A robot's drawer is driven by a pinion under its floor, and needs a rack to match. There are two drawers, so 1,600 a year.

Datum: the lower front edge of the drawer's tub, which is 320 mm long with a flat 2 mm aluminium floor. The rack lies along the middle of the floor's underside.

The pinion is brass: module 1, 20 teeth, 20 degrees, 10 mm wide. Its axis lies 23.3 mm below the floor: the tub has upright slots for its screws, and is set to this height with a shim between rack and pinion. With the drawer shut it stands 35 mm behind the datum with a tooth pointing straight up; the drawer then moves 250 mm forward. The push is at most 45 N.

It runs beside guests, so it should be quiet, and nobody will grease it. Screws can only come from inside the tub.

Acetal runs dry and quietly on brass, and it cuts cleanly. At 45 N it is strong enough: with the force at the tip of one tooth, 45 × 2.25 / (10 × 2.43² / 6) gives about 10 MPa at the root, against a yield of roughly 60.

I saw 10 x 14 mm bar to 310 mm and cut the teeth. The pinion meets it from 33 to 283 mm along its length, so there are spare teeth at both ends of travel.

The 14 mm height puts the pitch line 13 mm below the floor. From there to the pinion's axis is 10.3 mm, which is its 10 mm pitch radius and 0.3 mm of play. The first gap lies 1.58 mm from the front end, so that a gap stands over the pinion's upright tooth when the drawer is shut.

Three 2.7 mm pilot holes, 9 mm deep, take tapping screws through the floor. They end nearly 3 mm above the tooth roots.

The part in build123d (millimetres):

```python
"""Rack. Its back is z = 0, its teeth point down. x = 0 is its front end, 2 mm behind the datum, and x runs to the rear."""

import math
from build123d import *

UP, DOWN, FORE, AFT, LEFT, RIGHT = (Vector(v) for v in ((0, 0, 1), (0, 0, -1), (-1, 0, 0), (1, 0, 0), (0, -1, 0), (0, 1, 0)))
FOOT = (Align.CENTER, Align.CENTER, Align.MIN)
PILOT = {2.9: 2.3, 3.5: 2.7, 4.2: 3.2}            # pilot holes of the screws for plastics
TUB_X = -160
MODULE = 1
FACE = 10
BACKLASH = 0.1
RACK_HIGH, RACK_LONG, RACK_FROM, RACK_HOLES = 14, 310, 2, (25, 160, 295)
PINION_X = -125


def patch(x, y, radius=0, mode=Mode.ADD):
    """A rectangle between the given limits."""
    with Locations((sum(x) / 2, sum(y) / 2)):
        size = abs(x[1] - x[0]), abs(y[1] - y[0])
        RectangleRounded(*size, radius, mode=mode) if radius else Rectangle(*size, mode=mode)


def bores(seats, d, depth, lead=0):
    """Holes that go in from each seat, against its z."""
    with Locations(*[at * Pos(0, 0, -depth) for at in seats]):
        Cylinder(d / 2, depth + lead, align=FOOT, mode=Mode.SUBTRACT)


def seat(point, way=UP):
    """Where a hole starts, here on the rack's back: z points to the driver."""
    return Plane(Vector(point), z_dir=way).location


def seats(places, z, way=UP):
    return [seat((x, y, z), way) for x, y in places]


def tan(degrees):
    return math.tan(math.radians(degrees))


PITCH = math.pi * MODULE
RACK_FIRST_GAP = (PINION_X - TUB_X - RACK_FROM) % PITCH       # a gap stands over the pinion when the drawer is shut

line, lean = MODULE - RACK_HIGH, tan(20)
half = lambda z: PITCH / 4 + BACKLASH / 4 - (z - line) * lean
root, tip = line + 1.25 * MODULE, -RACK_HIGH - 0.1
with BuildPart() as rack:
    with BuildSketch(Plane.XZ):
        patch((0, RACK_LONG), (-RACK_HIGH, 0))
        with Locations(*[(RACK_FIRST_GAP + k * PITCH, 0) for k in range(int(RACK_LONG / PITCH))]):
            Polygon((-half(tip), tip), (half(tip), tip), (half(root), root), (-half(root), root), align=None, mode=Mode.SUBTRACT)
    extrude(amount=FACE / 2, both=True)
    bores(seats([(x, 0) for x in RACK_HOLES], 0), PILOT[3.5], 9)

result = rack.part
```
